A finned heat sink with a circuit board on top stands above a cabinet's floor. It needs a support on each side, which also keeps the fan's air from escaping sideways out of the fins.

From the floor (z = 0) and the sink's middle (x = y = 0):
- The sink is 120 wide and 180 long. Its fins run along y, and its top face is at z = 73.8.
- Each side has M4 threads at y = ±70, z = 68.8.
- The floor has M4 studs at x = ±75, y = ±70.
- The board is 150 wide, with its underside at z = 85.8.
- Nuts can be reached only from the cabinet's sides.
- The whole stage weighs about 2 kg.
- Dry indoor air.

Make 1,000 a year, one shape for both sides.

One sheet does both jobs if it is a wall beside the fins with a foot on the floor. The wall runs 170 mm of the sink's 180 mm and closes the side from the floor to 3 mm above the sink's face. That leaves 9 mm to the board.

The foot turns outward, 24 mm wide, to reach the studs 15 mm outside the sink, where their nuts lie open to the side.

The wall has 4.5 mm holes for the sink's screws. The foot's holes are 5 mm, as the scatter of the fold and of the sawn sink adds up there.

Each bracket carries about 10 N, so 1.21 mm sheet is ample. It is galvanised steel, laser cut and folded once, and needs no coating afterwards. Both hole patterns are symmetrical about mid-length, so the piece turned round serves the other side.

The part in FreeCAD (millimetres):

```python
"""Sink bracket. Carries the heat sink and closes one side of its air duct."""

import math

import FreeCAD as App
import Part
from FreeCAD import Vector

UP = Vector(0, 0, 1)
RIGHT = Vector(1, 0, 0)
SIDES = (1, -1)
CLEAR = {2: 2.1, 3: 3.4, 4: 4.5, 5: 5.5}
FOOT_H = 20
SHEET, BEND_R, SEAM = 1.21, 2, 0.5
FLOOR_Z = FOOT_H + SHEET
SINK_TOP = 95
SINK_W = 120
SINK_BASE = 10
SINK_SCREW_PITCH, SINK_BRACKET_L, SINK_BRACKET_FOOT, SINK_BRACKET_TOP, SINK_STUD_X = 140, 170, 24, 98, 75

wall = SINK_W / 2
top = SINK_BRACKET_TOP - FLOOR_Z
end = wall + SINK_BRACKET_FOOT
outer_r = BEND_R + SHEET
bend_x = wall + outer_r


def point(x, z):
    """A point of the section, at the -y end of the bracket."""
    return Vector(x, -SINK_BRACKET_L / 2, z)


def bend(r):
    """The quarter circle of the bend, from the wall to the foot."""
    d = r * math.sqrt(0.5)
    return Part.Arc(
        point(bend_x - r, outer_r),
        point(bend_x - d, outer_r - d),
        point(bend_x, outer_r - r),
    ).toShape()


# The section of the folded sheet
section = Part.Wire([
    Part.makeLine(point(wall, top), point(wall, outer_r)),
    bend(outer_r),
    Part.makeLine(point(bend_x, 0), point(end, 0)),
    Part.makeLine(point(end, 0), point(end, SHEET)),
    Part.makeLine(point(end, SHEET), point(bend_x, SHEET)),
    bend(BEND_R),
    Part.makeLine(point(wall + SHEET, outer_r), point(wall + SHEET, top)),
    Part.makeLine(point(wall + SHEET, top), point(wall, top)),
])
bracket = Part.Face(section).extrude(Vector(0, SINK_BRACKET_L, 0))

for s in SIDES:
    y = s * SINK_SCREW_PITCH / 2
    screw = Vector(wall, y, SINK_TOP - SINK_BASE / 2 - FLOOR_Z)
    bracket = bracket.cut(Part.makeCylinder(CLEAR[4] / 2, SHEET, screw, RIGHT))
    stud = Vector(SINK_STUD_X, y, 0)
    bracket = bracket.cut(Part.makeCylinder((CLEAR[4] + SEAM) / 2, SHEET, stud, UP))

result = bracket
Part.show(result)
```
